Six pivots on each trainer end in a bare screw, washer and hub face, at shin height beside the user. Cover them with one common part, 120,000 a year.

Take the washer's outer face as datum. The washer is 4 mm thick and 21 or 32 mm across, and sits on the end of an axle tapped M8. The hub round it is 48 or 56 mm across and turns relative to the axle and your part. Its face lies 4 mm below the datum on four pivots and 6.2 mm below on the other two. An M8 button-head screw, 14 mm across its head, goes in from outside through a steel sleeve, 12 mm across and 3 mm long, that stands on the washer. The clamping force must stay in the sleeve. On the crank pins another moving cover passes 19 mm above the datum. Expect kicks and sweat.

One shape has to suit two hub sizes and two depths, so the cap only covers the hub and never touches it. It is 58 mm across, 1 mm more than the larger hub on each side, and its skirt stops 3 mm below the washer's face. That leaves 1 mm to the nearest hub face.

It is moulded in polypropylene, which takes kicks without cracking and doesn't mind sweat. The mould opens along the axis without slides, and walls are about 2.5 mm.

The centre is a dished seat with a 2.5 mm floor, pressed onto the 12 mm sleeve. The sleeve is 0.5 mm longer than the floor is thick, so the screw clamps steel and merely traps the plastic. The dish is about 20 mm wide, takes the 14 mm head and hides most of its height. The top is 7 mm above the washer, well inside the passing cover, with a 2 mm rounded edge.

CAD program (CadQuery, mm):

```python
"""Hub cap."""

import cadquery as cq

WALL = 2.5
PRESS = 0.08
CAP_SLEEVE = (12, 8.2, 3)

bore = (CAP_SLEEVE[0] - PRESS) / 2

cap = (
    cq.Workplane("XZ")
    .polyline([
        (bore, 0), (12, 0), (13, 4.5), (26, 4.5), (26.5, -3), (29, -3),
        (28.5, 7), (10.5, 7), (9.5, WALL), (bore, WALL),
    ])
    .close()
    .revolve(360, (0, 0, 0), (0, 1, 0))
)
cap = cap.faces(">Z").edges(cq.selectors.RadiusNthSelector(-1)).fillet(2)

result = cap
```
